A servo motor's rotor core carries two rows of eight magnets, one behind the other, with the second row turned 7.5° from the first. The core is two packs of 48 sheets, and this is the sheet for both. It is pressed on a steel shaft ground to 16.03 mm and must pass on 3.8 N m at up to 5000 rpm. Each magnet has a curved seat of 12 mm radius, spans 40.5° about the axis and is 1.3 mm thick at its edges; it is glued and needs locating sideways. The packs must be kept in register while they are stacked and pressed. Production takes 1.92 million sheets a year.

One stamping serves both packs if turning it over gives the offset. Two 1.5 mm guide holes lie opposite each other, 3.75° off a magnet's centre line. With the rear pack turned over and the same pins through the holes, its magnets land 2 x 3.75 = 7.5° round.

The rim is 24 mm across to fit the magnets' seats. Between magnets 4.5° is free, or 0.94 mm at that radius, so eight ribs 0.8 mm wide locate them with 0.07 mm on each side. The ribs are 0.6 mm high, less than half the magnet's edge, so they lead little flux past it.

The bore is ground to 16 mm, 0.03 mm tight on the shaft. Peak torque needs under 2 MPa of pressure over the 48 mm length, so there is no key. The guide holes sit at 9.8 mm radius, with 1.05 mm of steel toward the bore and 1.45 mm outside. The sheet is 0.5 mm M400-50A with bonding varnish.

The part in build123d (millimetres):

```python
"""Rotor lamination."""

import math
from build123d import *

SHEET = 0.5
POLES, SKEW = 8, 7.5
CORE_SEAT_D, CORE_D, RIB_W, RIB_H = 16, 24, 0.8, 0.6
GUIDE_HOLE_D, GUIDE_HOLE_R = 1.5, 9.8


def polar(radius, angle):
    return radius * math.cos(math.radians(angle)), radius * math.sin(math.radians(angle))


def turned(points, angle):
    c, s = polar(1, angle)
    return [(x * c - y * s, x * s + y * c) for x, y in points]


def around(points, count):
    return [p for k in range(count) for p in turned(points, 360 * k / count)]


GUIDE_HOLES = around([polar(GUIDE_HOLE_R, SKEW / 2)], 2)

with BuildPart() as core:
    with BuildSketch():
        Circle(CORE_D / 2)
        with PolarLocations(CORE_D / 2, POLES, 180 / POLES):  # ribs locate the magnets
            RectangleRounded(2 * RIB_H, RIB_W, SHEET / 2)
        Circle(CORE_SEAT_D / 2, mode=Mode.SUBTRACT)
        with Locations(*GUIDE_HOLES):
            Circle(GUIDE_HOLE_D / 2, mode=Mode.SUBTRACT)
    extrude(amount=SHEET)

result = core.part
```
